This part closes the front and the front corners of a mower shell, and keeps stones and hands apart from the blades. Datum is the middle of the shell's front top edge. The top plate is 4.76 mm thick, the shell is 1,168 mm wide, and another skirt takes over on both sides 190 mm behind the front. Two blades sweep circles of 457 mm, centred 242 mm back and 338 mm to each side; they run 111 mm below the top, and their bolt heads reach 120 mm. Tips move at 86 m/s. A bar along the lower front edge takes the knocks from stumps. Wet, acid grass clings to the inside. 150 a year.

I fold the front and both corners from one strip, so that no upright weld lies at the front corners. The strip is 117 mm high: from the underside of the top plate to 122 mm below the top, just past the bolt heads and 11 mm below the blades.

The sheet is 4.76 mm stainless 304, as wet clippings would soon lift a coating. The gauge equals the top plate's, which suits the welds; how it stands up to thrown stones is to be tested. Inside the sheet, 9 mm remain to the blades in front and 13 mm at the sides.

The corners are bent to a 6.5 mm inside radius. The two sides end square, 190 mm back, for a butt weld to the next skirt. Laser and press brake need no tool of their own at this volume.

The model, in FreeCAD:

```python
"""Front skirt."""

import FreeCAD as App
import Part
from FreeCAD import Vector

FRAME = 4.76
BEND_R = 6.5
SHELL_HALF = 584
SKIRT = 122
SKIRT_SEAM = 190


def upright_edges(shape, y):
    """The two vertical corner edges at depth y."""
    middle = -(SKIRT + FRAME) / 2
    return [
        e for e in shape.Edges
        if abs(e.CenterOfMass.y - y) < 1e-4 and abs(e.CenterOfMass.z - middle) < 1e-4
    ]


def make_front_skirt():
    inner = SHELL_HALF - FRAME
    corners = [
        (-SHELL_HALF, SKIRT_SEAM),
        (-SHELL_HALF, 0),
        (SHELL_HALF, 0),
        (SHELL_HALF, SKIRT_SEAM),
        (inner, SKIRT_SEAM),
        (inner, FRAME),
        (-inner, FRAME),
        (-inner, SKIRT_SEAM),
    ]
    points = [Vector(x, y, -SKIRT) for x, y in corners]
    profile = Part.Face(Part.makePolygon(points + points[:1]))
    skirt = profile.extrude(Vector(0, 0, SKIRT - FRAME))
    skirt = skirt.makeFillet(BEND_R + FRAME, upright_edges(skirt, 0))
    return skirt.makeFillet(BEND_R, upright_edges(skirt, FRAME))


result = make_front_skirt()
Part.show(result)
```
